One jaw of a brick clamp presses on a layer of soft bricks through three upright plates side by side; this is the left one, and 300 are needed a year. From the jaw's centre line and down from the tool face, it hangs on a beam with M10 threads 120, 185 and 250 mm out at 367 mm down, is held in by a tie bar with M8 screws at the same three distances at 645 mm down, on its inner face, and carries a rubber pad 180 by 170 mm centred 208 mm out and 782 mm down, which pushes outward with 1.8 kN. The middle plate ends 94.5 mm out. A ledge of the neighbouring side jaw crosses the plate's plane at 505 to 509 mm down and comes in to 221 mm; below it that jaw comes in to 359 mm. Weight counts against payload.

The plate is a lever: held at the beam and the tie, pushed 137 mm below the tie. Aluminium 6061-T6, 20 mm thick, keeps it light and still has depth for blind M8 threads, 14 mm long, in the inner face.

Below the ledge the plate is 220 mm wide, to back the whole pad. At the ledge it is cut back to 205 mm from the centre line, between 492 and 552 mm down, which leaves 16 mm beside the ledge with the side jaw fully in. This neck, 107 mm wide, is the weakest section. At its screws the beam pushes back with 1,800 × 137 / 278 = 890 N, so the neck sees 890 × 185 = 165 N m, or 23 MPa. Its inner corners have 10 mm radii.

The outline is laser-cut, and the holes are drilled in a jig. Eight shallow flutes are milled in the outer face at the foot.

The part in build123d (millimetres):

```python
"""Left jaw plate."""

from collections import namedtuple
from build123d import *

Drill = namedtuple("Drill", "places d depth")
Ream = namedtuple("Ream", "places d depth")
Tap = namedtuple("Tap", "places d depth fine", defaults=(0,))  # fine: the pitch, if it is not coarse
Sink = namedtuple("Sink", "places d depth")  # counterbore
Seat = namedtuple("Seat", "floor d height cored mouth spigot register", defaults=(0, 0, 0, False))
Trench = namedtuple("Trench", "places d length depth")  # a milled groove d wide, from an edge along x
Pocket = namedtuple("Pocket", "places d length depth")  # milled, d wide and along x, round the middle of its mouth
Undercut = namedtuple("Undercut", "places d length depth")  # the wide part of a T-slot, likewise
PITCH = {3: 0.5, 4: 0.7, 5: 0.8, 6: 1, 8: 1.25, 10: 1.5, 12: 1.75, 16: 2, 20: 2.5}


def up(z, x=0, y=0):
    return Location((x, y, z))


def down(z, x=0, y=0):
    return Location((x, y, z), (180, 0, 0))


def box_corners(x0, x1, y0, y1, r):
    return [(x0, y0, r), (x1, y0, r), (x1, y1, r), (x0, y1, r)]


LEAD_IN = 0.8
TRENCH_R = 8  # in the closed end of a milled groove
ALU_T = 20
CHEEK_FOOT = -675
JAW_TIE_Z = CHEEK_FOOT + 30
JAW_TOP, JAW_FOOT, JAW_SCREW_Z, JAW_SPLIT = -345, -872, -367, 96
OUTER_JAW = [(JAW_SPLIT + 1.5, JAW_FOOT, 2), (318, JAW_FOOT, 2), (318, -552, 2), (205, -552, 10), (205, -492, 10), (275, -492, 2), (275, JAW_TOP, 2), (JAW_SPLIT + 1.5, JAW_TOP, 2)]
OUTER_JAW_SCREWS = (120, 185, 250)
FLUTE_PITCH, FLUTE_W, FLUTE_DEPTH, FLUTE_L = 24, 10, 2, 140
OUTER_FLUTES = [FLUTE_PITCH * k for k in range(5, 13)]


def jaw_plate_cuts(screws):
    return [Drill([up(ALU_T, x, JAW_SCREW_Z) for x in screws], 11, ALU_T + 1), Tap([down(0, x, JAW_TIE_Z) for x in screws], 8, 14)]


def rounded(corners):
    """A face through corners (x, y, radius)."""
    with BuildSketch() as sketch:
        Polygon(*[c[:2] for c in corners], align=None)
        for x, y, r in corners:
            if r:
                fillet(sketch.vertices().sort_by_distance((x, y, 0))[0], r)
    face = sketch.face()
    return face if face.normal_at().Z > 0 else -face


def prism(face, z0, z1, at=Location()):
    return Solid.extrude(face, (0, 0, z1 - z0)).moved(at * up(z0))


def lathed(points):
    return Solid.revolve(Face(Wire.make_polygon([(r, 0, z) for r, z in points])), 360, Axis.Z)


def pilot(hole):
    """Diameter and depth of the drill that starts a hole."""
    if isinstance(hole, Tap):
        pitch = hole.fine or PITCH[hole.d]
        return round(hole.d - pitch, 2), hole.depth + 2 * pitch
    return (hole.d - (0.25 if hole.d > 13 else 0.15), hole.depth + 1) if isinstance(hole, Ream) else (hole.d, hole.depth)


def cutters(features):
    """What machining takes away for a list of seats, grooves and holes."""
    tools = []
    for f in features:
        r = f.d / 2
        if isinstance(f, Seat):
            wall = [(r, f.mouth - LEAD_IN), (r + LEAD_IN + 0.2, f.mouth + 0.2)] if f.mouth else [(r, f.height)]
            tools.append(lathed([(f.spigot / 2, 0), (r, 0), *wall, (f.spigot / 2, wall[-1][1])]).moved(f.floor))
            continue
        if isinstance(f, Trench):
            tools += [prism(rounded(box_corners(-2 * TRENCH_R, f.length, -r, r, TRENCH_R)), -f.depth, 1, p) for p in f.places]
            continue
        if isinstance(f, (Pocket, Undercut)):
            tools += [prism(oblong(f.length, f.d, TRENCH_R), -f.depth, int(isinstance(f, Pocket)), p) for p in f.places]
            continue
        d, depth = pilot(f)
        step = [(d / 2, -f.depth), (d / 2, -depth)] if d < f.d else []
        point = 0 if isinstance(f, Sink) else 0.3 * d
        tool = lathed([(0, 1), (r, 1), (r, -f.depth), *step, (0, -depth - point)])
        tools += [tool.moved(p) for p in f.places]
    return tools


def plate(face, thickness, windows=(), cuts=()):
    with BuildPart() as piece:
        with BuildSketch():
            add(face)
            for window in windows:
                add(window, mode=Mode.SUBTRACT)
        extrude(amount=thickness)
        if cuts:
            add(cutters(cuts), mode=Mode.SUBTRACT)
    return piece.part


def oblong(w, h, r, at=(0, 0)):
    return rounded(box_corners(at[0] - w / 2, at[0] + w / 2, at[1] - h / 2, at[1] + h / 2, r))


def jaw_plate(corners, screws, flutes):
    with BuildPart() as jaw:
        add(plate(rounded(corners), ALU_T, cuts=jaw_plate_cuts(screws)))
        with BuildSketch(Plane.XY.offset(ALU_T)):
            with Locations(*[(x, JAW_FOOT) for x in flutes]):
                SlotOverall(2 * FLUTE_L, FLUTE_W, rotation=90)
        extrude(amount=-FLUTE_DEPTH, mode=Mode.SUBTRACT)
    return jaw.part


def make_right_jaw_plate():
    return jaw_plate(OUTER_JAW, OUTER_JAW_SCREWS, OUTER_FLUTES)


with BuildPart() as jaw:
    mirror(make_right_jaw_plate(), about=Plane.YZ)

result = jaw.part
```
